Two 48 V battery packs feed the four arms of a spraying drone through this positive conductor, which lies level in a closed bay. Measured from the bay's centre, with y pointing aft, the packs' M5 terminals are at (±26, -45) and the arms' M5 cable lugs at (±24, ±64). A fuse for the electronics bolts on at (-8, 10), also M5, and passes 6 A. Each arm's motor draws 65 A in hover and 165 A for up to 10 seconds; each rear arm also feeds a spray disc, which draws 8 A. The lug and fuse screws stand on insulating posts, level with the packs' terminals. The fuse's far end sits on a 12.4 mm post at (36, 10), which must not be bridged. Four 9 mm posts also pass through this level at (±36, -26) and (±36, 46). Damp air can reach the bay. We need 4,000 a year.

Seven screws at one height call for a flat plate, so I cut it by laser from 2 mm copper and tin it against the damp. No die is needed for a single outline.

The plate is an H, 66 mm wide and 142 mm long. The front bar is 33 mm deep, because it takes both battery terminals and the two front lugs, and that current has only a few centimetres to go. The rear lugs need only a 14 mm strip.

The waist between them carries the two rear arms with their spray discs, and the fuse's 6 A: 152 A in hover, 352 A at the peak. It is 30 mm wide. At the fuse's 5.5 mm hole, (30 - 5.5) x 2 = 49 mm² remain, so the copper sees 3.1 A/mm² in hover and 7.2 A/mm² for 10 seconds. The waist's edge at x = 15 stays almost 15 mm clear of the fuse's far post. All corners are rounded to 3 mm.

The model, in build123d:

```python
"""Plus busbar."""

import math
from build123d import *

BATTERY_Y = -45
MINUS_Z, PLUS_Z, BAR_T = -26, -10, 2  # undersides of the busbars
MINUS_END = 84
PLUS_END = 64
PLUS_TAB = 26
LUG_X = 24
FUSE_AT = (14, 10)
FUSE_SPAN = 44
CUT = Mode.SUBTRACT


def tan(angle):
    return math.tan(math.radians(angle))


def outline(corners):
    """A flat face through corners (x, y) or (x, y, radius)."""
    points = [Vector(*c[:2]) for c in corners]
    if sum(a.cross(b).Z for a, b in zip(points, points[1:] + points[:1])) < 0:
        return outline(corners[::-1])
    turns = []
    for k, (corner, p) in enumerate(zip(corners, points)):
        if len(corner) < 3 or not corner[2]:
            turns.append([p])
            continue
        back, on = (points[k - 1] - p).normalized(), (points[(k + 1) % len(points)] - p).normalized()
        half = math.acos(back.dot(on)) / 2
        reach = corner[2] / math.tan(half)
        turns.append([p + back * reach, p + (back + on).normalized() * (corner[2] / math.sin(half) - corner[2]), p + on * reach])
    edges = []
    for turn, following in zip(turns, turns[1:] + turns[:1]):
        if len(turn) == 3:
            edges.append(Edge.make_three_point_arc(*turn))
        if (following[0] - turn[-1]).length > 1e-6:
            edges.append(Edge.make_line(turn[-1], following[0]))
    return Face(Wire(edges))


def both_sides(corners):
    """The corners of the half at +x, and their mirror image."""
    return list(corners) + [(-c[0], *c[1:]) for c in corners[::-1]]


def prism(face, z0, z1, draft=0, on=Plane.XY, mode=Mode.ADD):
    """Extrudes a face from height z0 to z1 over a plane; with draft it narrows toward z1."""
    solid = extrude(face, amount=abs(z1 - z0), dir=(0, 0, 1), taper=draft, mode=Mode.PRIVATE)
    add(on * Pos(0, 0, z0) * (solid if z1 > z0 else solid.mirror(Plane.XY)), mode=mode)


def rounds(d, z0, z1, at=((0, 0),), draft=0, on=Plane.XY, mode=Mode.ADD):
    """Round bosses of diameter d at z0; with draft they narrow toward z1."""
    high, solids = abs(z1 - z0), []
    for x, y in at:
        foot = Plane((x, y, z0), z_dir=(0, 0, z1 - z0))
        solids.append(on * (Solid.make_cone(d / 2, d / 2 - high * tan(draft), high, foot) if draft else Solid.make_cylinder(d / 2, high, foot)))
    add(solids, mode=mode)


def holes(d, z0, z1, at=((0, 0),), draft=0, on=Plane.XY):
    rounds(d, z0, z1, at, draft, on, CUT)


FUSE_SCREWS = [(FUSE_AT[0] + side * FUSE_SPAN / 2, FUSE_AT[1]) for side in (-1, 1)]


def bar_screws(end):
    """A busbar's lugs: one for each arm, then one in the middle, which only the minus busbar has."""
    return [(LUG_X, -end), (LUG_X, end), (-LUG_X, end), (-LUG_X, -end), (0, end)]


BAR_POSTS = [(bar_screws(MINUS_END), MINUS_Z), (bar_screws(PLUS_END)[:4] + FUSE_SCREWS[:1], PLUS_Z), (FUSE_SCREWS[1:], PLUS_Z + BAR_T)]

side = [(33, -PLUS_END - 7, 3), (33, BATTERY_Y + 7, 3), (15, BATTERY_Y + 7, 3), (15, PLUS_END - 7, 3), (33, PLUS_END - 7, 3), (33, PLUS_END + 7, 3)]
with BuildPart() as bar:
    prism(outline(both_sides(side)), 0, BAR_T)
    holes(5.5, 0, BAR_T, BAR_POSTS[1][0] + both_sides([(PLUS_TAB, BATTERY_Y)]))

result = bar.part
```
